On a carton drop tester, a crossbeam 120 mm high and 20 mm thick is bolted to this block, which joins it to the lifting carriage. From the middle of the beam's rear face, the beam has holes for M12 screws at x ±51, z ±25 mm and for 6 mm dowels at x ±90, z -48 mm. Behind the block is the carriage's steel neck, 170 mm wide and 120 mm high, to which it is joined for good. The load tips the beam forward with about 550 Nm. A post with a round 55 mm flange stands on top of the block, on four M5 screws on a 43 mm circle. The column's front passes 60 mm behind the beam. Sixty pieces a year.

The beam needs a true seat, and a weld to the neck will pull any seat out of true. So the block is sawn from S235 bar, welded on, and only then faced, drilled and reamed. It is 230 mm wide, which leaves 25 mm of steel outside each dowel's centre, and 120 mm high like its neighbours. Its depth is 58 mm: that carries the whole 55 mm flange and runs 2 mm clear of the column.

If the beam tips about its lower edge, each upper M12 screw takes about 2.8 kN, or 33 MPa on its 84 mm² stress area. The M12 threads are 24 mm deep, so a 40 mm screw through the 20 mm beam has 20 mm of hold. The dowel holes are 14 mm deep and set the beam level. The four M5 threads for the post are 11 mm deep.

CAD program (FreeCAD, mm):

```python
"""Carriage face, drawn from the block's middle: the beam's rear face lies at y = -29, and z points up."""

from math import cos, radians, sin
import FreeCAD as App
import Part
from FreeCAD import Vector

BEAM_H = 120
PINHOLE = 6
FACE_W = 230
FACE_T = 58
BEAM_BOLTS = [Vector(s * 51, -FACE_T / 2, k * 25) for s in (-1, 1) for k in (-1, 1)]
BEAM_DOWELS = [Vector(s * 90, -FACE_T / 2, -48) for s in (-1, 1)]
DOWEL_L = 24
FLANGE_PCD = 43
PITCH = {4: 0.7, 5: 0.8, 6: 1, 8: 1.25, 10: 1.5, 12: 1.75, 16: 2}


def ring(pcd, z):
    return [Vector(pcd / 2 * cos(radians(a)), pcd / 2 * sin(radians(a)), z) for a in range(45, 360, 90)]


def drill(body, points, direction, d, depth):
    """Blind holes from the points, along the direction."""
    holes = [Part.makeCylinder(d / 2, depth, point, direction) for point in points]
    return body.cut(holes)


def tap(body, points, direction, d, depth, runout=3):
    """A blind thread; its core is drilled some pitches deeper."""
    body = drill(body, points, direction, d, depth)
    return drill(body, points, direction, d - PITCH[d], depth + runout * PITCH[d])


p = Part.makeBox(FACE_W, FACE_T, BEAM_H, Vector(-FACE_W / 2, -FACE_T / 2, -BEAM_H / 2))
p = tap(p, BEAM_BOLTS, Vector(0, 1, 0), 12, 24)
p = drill(p, BEAM_DOWELS, Vector(0, 1, 0), PINHOLE, DOWEL_L / 2 + 2)
p = tap(p, ring(FLANGE_PCD, BEAM_H / 2), Vector(0, 0, -1), 5, 11)

result = p
Part.show(result)
```
